Two charging bars on the outside of a robot's aluminium rear panel need something to sit on that keeps them apart from each other and from the panel. 43.2 V, 5 A; indoors, dusty; 300 a year. It must not feed a fire.

- Bars: 110 x 20 x 4 mm, lying level, centres 30 mm apart. Each is held by M4 screws 35 mm either side of the middle.
- Each bar's lead joins it through a brass sleeve, 8 mm across, 20 mm to one side of the middle, the same side for both. This joint must stay tight even if the insulator creeps.
- Panel: 2 mm thick, with an opening of 96 x 50 mm behind the bars. Fixing is from inside the panel.
- Other fittings stand out up to 15 mm from the panel; the bars must be the rearmost.
- The dock's pins are 8 mm across and press with 10 N each.

The piece is a slab with holes, and 300 a year don't pay for a mould, so it is sawn from flat bar and drilled. Glass-filled PA6 in a V0 grade insulates, resists flame and holds tapping screws.

The bars have to stand beyond 15 mm. With 4 mm bars, a 12 mm block puts their faces at 16 mm. It measures 140 x 60 mm and covers the panel's opening on all sides. Between the bars stays a 10 mm gap, which an 8 mm pin can't bridge. Over the block's edge, the path from a bar to the panel is 5 mm across the face and 12 mm down.

Four 4.5 mm holes take the bars' screws. Two 8.5 mm holes let the brass sleeves through with clearance, so bar, sleeve and lead are clamped metal on metal and creep of the plastic can't loosen them. Four 3.3 mm pilot holes at 120 x 36 take screws from inside the panel. They lie 3.3 mm beyond the bars' ends, which is the shortest way from live metal to the panel's screws and enough at 43.2 V.

CAD program (FreeCAD, mm):

```python
"""Dock block, drawn lying on its back: z = 0 is the panel's outer face, z points outward and x runs along the bars. DOCK_Z is the height of its middle above the floor."""

import FreeCAD as App
import Part
from FreeCAD import Vector

SIDES = (1, -1)
CLEAR = {3: 3.4, 4: 4.5, 5: 5.5, 6: 6.6}  # ISO 273, medium
PILOT = {2.9: 2.3, 4.2: 3.3}  # for ISO 7049 tapping screws


def grid(dx, dy, x=0, y=0):
    """The corners of a rectangle about (x, y)."""
    return [(x + a * dx / 2, y + b * dy / 2) for a in SIDES for b in SIDES]


DOCK_Z = 170
DOCK_BLOCK = (140, 60, 12)
DOCK_SCREWS = (120, 36)
CONTACT_HOLES = (70, 30)
TERMINAL_X = 20
TERMINAL_WAY = 8.5
TERMINALS = [(TERMINAL_X, DOCK_Z + s * CONTACT_HOLES[1] / 2) for s in SIDES]


def holes(points, radius):
    """Cylinders that reach through the block at the given points."""
    return [Part.makeCylinder(radius, DOCK_BLOCK[2] + 2, Vector(x, y, -1)) for x, y in points]


block = Part.makeBox(*DOCK_BLOCK, Vector(-DOCK_BLOCK[0] / 2, -DOCK_BLOCK[1] / 2, 0))
block = block.cut(
    holes(grid(*CONTACT_HOLES), CLEAR[4] / 2)
    + holes([(x, z - DOCK_Z) for x, z in TERMINALS], TERMINAL_WAY / 2)
    + holes(grid(*DOCK_SCREWS), PILOT[4.2] / 2)
)

result = block
Part.show(result)
```
